Between the dome and the bowl of a robot's round head runs a 20 mm gap, which must glow evenly all round to show the robot's state and must keep rain-like drips out. Taking the bowl's upper rim as height 0, the bowl's outer radius there is 180.5 mm; the dome's lower edge is at 20, with an outer radius of 180.9 that shrinks by 3 degrees upward. An LED strip 10 mm high, 8 W, sits on the inside of the part in the gap. The dome is lifted off for service with this part on it, while the bowl stays. It is wiped with peroxide, and 200 are made a year.

Opal acrylic softens the light of the LEDs, and a plain strip rolled hot into a ring needs no mould. But the LED strip lies straight against the ring, so its light has only the 3 mm of acrylic to spread in, and LEDs at the common pitch of 17 mm (60 a metre) would show as dots. The LED strip's designer is therefore asked for a dot-free (COB) one, 10 mm high, 8 W and at least 1140 mm long. The ring measures 1138 mm round its inside, so the strip's ends overlap a little and leave no dark gap. It is stuck on in clear neutral silicone with its light side outward. The acrylic strip is 3 mm thick and 34 mm high, so it covers the 20 mm gap and laps 7 mm over each neighbour.

The inner radius is 181.1 mm. At the dome this leaves 0.2 to 0.6 mm, which sealant fills, so the ring is bonded to the dome only. At the bowl it leaves 0.6 mm or more and hangs free. The dome can then be lifted off, and the lower edge sheds drips outside the bowl.

The ring spans 359.8 degrees. The joint of about 0.6 mm takes up the tolerance of the rolled length. Left open, it would let drips into the head and show as a bright line, so it is filled over its full height with translucent white neutral silicone once the ring is bonded to the dome, and before the dome goes on the bowl, or the silicone would glue the ring to the bowl.

CAD program (build123d, mm):

```python
"""Light band. Bonded round the dome's rim with sealant that fills the joint; below, it hangs over the bowl as a drip edge.
Heights here are from the floor: the bowl's upper rim, height 0 in the brief, lies at z = 1605."""

import math
from build123d import *

LIGHT_Z = 1598
LIGHT_TOP = 1632
HEAD_R = 181


def outline(*corners):
    """A face through corners (x, y), or (x, y, radius) where one is rounded."""
    points, edges, ends = [Vector(c[0], c[1]) for c in corners], [], []
    for k, corner in enumerate(corners):
        p, radius = points[k], corner[2] if len(corner) > 2 else 0
        a, b = (points[k - 1] - p).normalized(), (points[(k + 1) % len(points)] - p).normalized()
        half = math.radians(a.get_angle(b)) / 2
        reach = radius / math.tan(half)
        ends.append((p + a * reach, p + (a + b).normalized() * radius * (1 / math.sin(half) - 1) if radius else None, p + b * reach))
    for k, (start, middle, end) in enumerate(ends):
        if (start - ends[k - 1][2]).length > 1e-6:
            edges.append(Edge.make_line(ends[k - 1][2], start))
        if middle is not None:
            edges.append(Edge.make_three_point_arc(start, middle, end))
    face = Face(Wire(edges))
    return face if face.normal_at().Z > 0 else -face


LIGHT_T = 3

with BuildPart() as band:
    r = HEAD_R + 0.1
    # the 0.2 degrees left out are the joint, filled with translucent white silicone
    revolve(Rot(0, 0, 90.1) * (Plane.XZ * outline((r, LIGHT_Z), (r + LIGHT_T, LIGHT_Z), (r + LIGHT_T, LIGHT_TOP), (r, LIGHT_TOP))), Axis.Z, 359.8)

result = band.part
```
